Job: a running track for the output seal of a robot's shoulder. Datum: a shoulder on the fixed aluminium motor flange, with levels running outward along the axis.

From 0 to 10 mm the flange has a register 163.08 mm in diameter. At 10 mm the reducer's steel flange begins, 165 mm across and 20 mm thick; it must seat on the register's end without touching the track. The lip seal is 170 × 190 × 8 mm, sits in the rotating arm from 2 to 10 mm, and touches at about 8 mm. Beyond it the arm's bore is 172 mm.

The arm, with its seal in place, is pushed on from the reducer's side. It turns back and forth at up to 185 deg/s, with grease inside and paint mist outside. Nothing but seal drag loads the track. Quantity: 300 a year.

The difficulty is length. The register is 10 mm long and the lip runs at 8 mm, so a 5 mm lead-in within that length would start at 5 mm and leave the lip on the taper. The sleeve therefore grows a thin nose that reaches 5 mm over the reducer's flange and carries the lead-in there.

The track is 170 mm across and cylindrical up to 10 mm. The nose then tapers to 166.4 mm, about 20 degrees. Inside, it is bored to 165.2 mm, which clears the reducer by 0.1 mm all round. This bore starts at 9.5 mm, so the reducer seats on the register and not on the sleeve.

The main bore is 163 mm, a press fit of 0.08 mm that carries the seal's drag. I turn the sleeve from C45 tube, harden the track against wear and plunge-ground it, so no spiral marks pump the grease out. Small chamfers at the foot help it start on the register.

The part in build123d (millimetres):

```python
"""Shoulder sleeve. z runs outward along the axis, and the brief's level 0, the shoulder on the motor flange, is at z = 121."""

import math
from typing import NamedTuple
from build123d import *

class Screws(NamedTuple):
    """A set of screws: thread, length, what they clamp, where they stand on their face, and their washer (diameter, thickness, hole)."""
    m: int
    length: int
    grip: float
    spots: list
    kind: str = "ISO4762"
    washer: tuple = ()

    @property
    def web(self):  # what they clamp without the washer
        return self.grip - self.washer[1] if self.washer else self.grip

    @property
    def sink(self):  # diameter of the counterbore
        return self.washer[0] + 2 if self.washer else SINK[self.m]

    @property
    def thread(self):  # depth of the tapped thread
        return math.ceil(self.length - self.grip + 2 * PITCH[self.m])

    @property
    def drill(self):  # depth of the tap drill
        return math.ceil(self.thread + 2 * PITCH[self.m])


def polar(r, angle, x=0, y=0):
    return x + r * math.cos(math.radians(angle)), y + r * math.sin(math.radians(angle))


def ring(d, count, start=0):
    return [polar(d / 2, start + 360 * k / count) for k in range(count)]


PITCH = {3: 0.5, 4: 0.7, 5: 0.8, 6: 1, 8: 1.25, 10: 1.5, 12: 1.75, 16: 2}
SINK = {3: 6.5, 4: 8, 5: 10, 6: 11, 8: 15, 10: 18, 16: 32}
LEAD = 0.4
HARD_M10 = (20, 2, 10.5)
HUB_FACE = 123
CASE_SEAT = 131
TRACK_FOOT = HUB_FACE - 2


class Motor(NamedTuple):
    """AC servomotor with a spring-applied 24 V brake and a serial absolute encoder"""
    frame: int
    diagonal: int
    flange: int
    stator: int
    brake: int
    encoder: int
    pilot: int
    shaft: int
    reach: int
    key: int
    sockets: int
    screws: Screws


BIG_MOTOR = Motor(100, 130, 10, 96, 32, 22, 95, 16, 40, 5, 68, Screws(6, 20, 10, ring(115, 4, 45)))


class Cycloid(NamedTuple):
    """Two-stage cycloidal reducer with its own angular-contact main bearings"""
    flange: int
    pilot: int
    carrier: int
    gears: int
    hub: int
    housing_bore: int
    ring_d: int
    seal: tuple
    input_seal: tuple
    motor: Motor
    case_screws: Screws
    carrier_screws: Screws
    case_pin: list
    carrier_pin: list


TRACK_WALL, TRACK_LEAD = 3.5, (3.6, 5)  # the output seals run on steel sleeves, whose lead-in of 20 degrees reaches over the reducer's flange
SHOULDER_GEAR = Cycloid(165, 130, 112, 104, 30, 134, 200, (170, 190, 8), (30, 47, 7), BIG_MOTOR, Screws(8, 65, 48, ring(150, 8, 22.5)),
                        Screws(10, 30, 12 + HARD_M10[1], ring(88, 9), washer=HARD_M10), [(0, 75)], [polar(48, 20)])  # at 40 kN a screw the arm slips at 2380 N m


def track_section(gear):
    """The sleeve on a motor flange."""
    track, nose = gear.seal[0], gear.flange + 0.2
    fit, tip = track - 2 * TRACK_WALL, CASE_SEAT + TRACK_LEAD[1]
    return [(fit, TRACK_FOOT + LEAD), (fit + 2 * LEAD, TRACK_FOOT), (track - 2 * LEAD, TRACK_FOOT), (track, TRACK_FOOT + LEAD), (track, CASE_SEAT), (track - TRACK_LEAD[0], tip),
            (nose, tip), (nose, CASE_SEAT - 0.5), (fit, CASE_SEAT - 0.5)]


points = track_section(SHOULDER_GEAR)
plane = None

with BuildPart() as body:
    with BuildSketch(Plane.XZ):
        Polygon(*[(d / 2, z) for d, z in points], align=None)
    revolve(axis=Axis.Z)

result = plane * body.part if plane else body.part
```
